A satellite antenna with a built-in compass has to stand out beside the canopy of a spraying drone, and this part holds it there. Below, it is fixed in a plastic tab 3 mm thick, through a 6.2 mm hole with a flat 2.3 mm from its centre; the flat faces square to the direction in which the antenna lies, and is on the left as one looks from the tab toward the antenna. Taking the tab's top as datum, the antenna's underside is 95 mm up and 93 mm to the side, level, with an M6 thread 8 mm deep.

The antenna weighs 35 g, and must keep its bearing and be able to be turned and locked. Expect 4.3 g, which full thrust gives the drone when its tank is empty, steady vibration, rain and spray, and keep magnetic material away from the compass. Two per aircraft makes 600 a year.

Steel would be simplest, but the compass rules out ordinary grades. Stainless 304 is close to non-magnetic only while soft: bends as tight as these make it magnetic, and the upper one lies just under the compass. Rod and nuts must therefore be of stainless 316, the rod annealed; it stays close to non-magnetic when bent, and stands up to spray. A 6 mm rod is threaded M6 at both ends and cranked with two bends of 12 mm radius in one plane, so it needs no welding and no bracket.

At 4.3 g the antenna and the rod's own weight put about 0.2 N m on the lower thread. With a core section of 10.7 mm³ that is 19 MPa, which leaves plenty for knocks.

Vibration is not settled. With a sideways stiffness of 13.4 N/mm and 45 g to move, rod and antenna sway at about 87 Hz, or slower as the tab gives. The blades of the rotors pass at 88 Hz in a loaded hover, and slower as the tank empties, so the two may well meet. Watch the antenna on the first drone through these speeds before the batch is made; if it sways, the rod must be thicker between its threads, and its ends turned down to M6 to fit the tab and the antenna.

The lower thread is 13 mm long, enough for a thin nut on each side of the tab. A flat milled 2.2 mm from the axis fits the tab's hole and sets the direction of the crank. The upper thread is 11 mm long: 6.5 mm enters the antenna, and the rest takes a thin nut that locks it once its compass is aligned.

The part in CadQuery (millimetres):

```python
"""Antenna stalk.

The tab's top lies at z = -25 (SKIRT_Z), with its hole on the z axis; x points toward the antenna.
MAST and PUCK are the places of the hole and of the antenna's underside on the drone.
"""

import math
import cadquery as cq

SKIRT_Z = -25
MAST = (164, 60)
PUCK = (244, 108, 70)
STALK_D = 6
STALK_BEND = 12
STALK_FLAT = 2.2  # from the axis; it clocks the stalk in its tab
STALK_RUN = math.hypot(PUCK[0] - MAST[0], PUCK[1] - MAST[1])

PUCK_THREAD = 8
FLAT_TOP = SKIRT_Z + 1
# heights of the stalk's foot, its two corners and its tip
FOOT, LOW, HIGH, TIP = SKIRT_Z - 8, SKIRT_Z + 13, PUCK[2] - 11, PUCK[2] + PUCK_THREAD - 1.5

# each bend starts and ends this far from its corner
lean = math.atan2(STALK_RUN, HIGH - LOW)
cut = STALK_BEND * math.tan(lean / 2)
dx, dz = cut * math.sin(lean), cut * math.cos(lean)

path = (
    cq.Workplane("XZ")
    .moveTo(0, FOOT)
    .lineTo(0, LOW - cut)
    .tangentArcPoint((dx, LOW + dz), relative=False)
    .lineTo(STALK_RUN - dx, HIGH - dz)
    .tangentArcPoint((STALK_RUN, HIGH + cut), relative=False)
    .lineTo(STALK_RUN, TIP)
    .wire()
)

stalk = cq.Workplane("XY", origin=(0, 0, FOOT)).circle(STALK_D / 2).sweep(path)

flat = cq.Workplane("XY", origin=(-STALK_D, STALK_FLAT, FOOT)).box(
    2 * STALK_D, STALK_D - STALK_FLAT, FLAT_TOP - FOOT, centered=False
)

result = stalk.cut(flat)
```
